An engine fixture stands on a pallet by way of two equal supports, one at each locating pin. Design the support. The datum is the pin's axis on the pallet's top, x across the pallet.

- It holds the fixture plate 6 mm above the pallet.
- Load: engine and fixture press with 4.5 kN; assume that one support may take it all.
- The locating pin, 16 mm in diameter, passes through and must locate the fixture plate alone.
- Two M10 screws pass through at x = 46 and 104 and clamp the stack.
- At one of the two places the pallet has a 24 mm hole at x = -85, y = 7.5. The support must close it from above against drips.
- The second support is turned half round.
- 80 a year, in an oily hall.

The gap of 6 mm is a stock plate thickness, so the support can be a flat strip of S235, laser-cut and tumbled. Nothing needs machining.

It is 260 x 44 mm. Half the length, 130 mm, reaches beyond the outer screw on one side and covers the pallet's hole on the other, which ends at x = -97. Half the width, 22 mm, reaches 2.5 mm past the hole's edge at y = 19.5, and the strip needs that: with 0.5 mm of play each way at the pin and at the outer screw, it can lie askew, 0.5 + 85 x 1 / 104 = 1.3 mm off at the hole, and still covers the edge by 1.2 mm at the worst. A strip 40 mm wide would reach only 0.5 mm past the edge and could leave a gap of 0.8 mm for drips. With all 4.5 kN on one strip the pressure is about 0.4 MPa.

The centre hole is 17 mm, so the 16 mm pin passes freely and the strip doesn't compete with it. The screw holes are 11 mm. Both lie on one half, which keeps the other whole over the pallet's hole, and one shape serves both places.

CAD program (FreeCAD, mm):

```python
"""Riser."""

import FreeCAD as App
import Part
from FreeCAD import Vector

CLEAR = {3: 3.4, 4: 4.5, 5: 5.5, 6: 6.6, 8: 9, 10: 11, 12: 13.5}  # ISO 273 medium
RISER = (260, 44, 6)  # so wide that it covers the pallet's hole even when it lies askew
FIXTURE_CAP_X = 104
FIXTURE_BUTTON_X = 46
LOCATOR_D = 16


def holes(shape, d, points, depth):
    return shape.cut([Part.makeCylinder(d / 2, depth, Vector(*p)) for p in points])


strip = Part.makeBox(*RISER, Vector(-RISER[0] / 2, -RISER[1] / 2, 0))
corners = [e for e in strip.Edges if e.BoundBox.ZLength > RISER[2] / 2]
strip = strip.makeFillet(5, corners)
strip = holes(strip, LOCATOR_D + 1, [(0, 0, 0)], RISER[2])
strip = holes(strip, CLEAR[10], [(FIXTURE_CAP_X, 0, 0), (FIXTURE_BUTTON_X, 0, 0)], RISER[2])

result = strip
Part.show(result)
```
